The encoder plug on each large robot motor sticks out where people lean and tools swing. Please design a guard for it.

Measure from the motor's axis, along the plug, and up from the flat bearing face at the motor's rear. The plug's axis is 12 mm above that face. Its body is 16 mm across from 47 to 73 mm out, then tapers to its cable at 87 mm. A plastic cap beside it reaches 45 mm out and stands 34 mm high; the guard should take a knock before the cap does. The face has two 5 mm holes, 66 mm out and 37 mm to either side of the plug, over M4 threads that begin 2 mm below it.

A hand leaning on it brings 100 N. Fingers must reach the plug's latch with the guard in place. Oily mist; three motors per robot, 4,500 guards a year.

A bridge over the plug leaves both ends open for cable and fingers. Cut by laser from 1.5 mm DC01 and bent four times, it needs no tool of its own at 4,500 a year.

Inside it is 52 wide, which leaves 18 on each side of the 16 mm plug for a finger and thumb. It is 36 high inside and 37.5 outside, so it stands 3.5 above the cap and is struck first. Along the plug it measures 26, from 53 to 79 mm out, and stays nearly 8 clear of the cap.

With 100 N in the middle of the top, taken as simply supported over 53.5, the stress is 100 × 53.5 / 4 / (26 × 1.5² / 6) = 137 MPa. The stiff corners lower that.

The feet turn outward, with 5 mm holes that forgive the bends' tolerance. Inside radii equal the thickness. Tumbling takes off the burrs, and red paint makes it seen.

CAD program (CadQuery, mm):

```python
"""Plug guard. The origin lies on the bearing face, 66 mm out from the motor's axis; X runs across the plug, Y along it toward the motor's axis."""

import cadquery as cq

PLUG_GUARD_L, PLUG_GUARD_W, PLUG_GUARD_H, PLUG_GUARD_FOOT, PLUG_GUARD_T = 26, 52, 36, 16, 1.5

PLUG_GUARD_SCREWS = [(sign * (PLUG_GUARD_W / 2 + 11), 0) for sign in (-1, 1)]

inner = PLUG_GUARD_W / 2
outer = inner + PLUG_GUARD_T
end = inner + PLUG_GUARD_FOOT + 1
top = PLUG_GUARD_H + PLUG_GUARD_T


def at_bend(edge):
    """Whether an edge lies at a bend, not at the end of a foot."""
    return abs(edge.Center().x) < outer + PLUG_GUARD_T


# A strip bent with an inside radius of one thickness
part = (
    cq.Workplane("XZ")
    .polyline([
        (-end, 0), (-inner, 0), (-inner, PLUG_GUARD_H),
        (inner, PLUG_GUARD_H), (inner, 0), (end, 0),
        (end, PLUG_GUARD_T), (outer, PLUG_GUARD_T), (outer, top),
        (-outer, top), (-outer, PLUG_GUARD_T), (-end, PLUG_GUARD_T),
    ])
    .close()
    .extrude(PLUG_GUARD_L / 2, both=True)
    .edges("|Y and (not (<Z or >Z))").filter(at_bend).fillet(PLUG_GUARD_T)
    .edges("|Y and (<Z or >Z)").filter(at_bend).fillet(2 * PLUG_GUARD_T)
)

screws = cq.Workplane("XY").pushPoints(PLUG_GUARD_SCREWS).circle(2.5).extrude(PLUG_GUARD_T)

result = part.cut(screws)
```
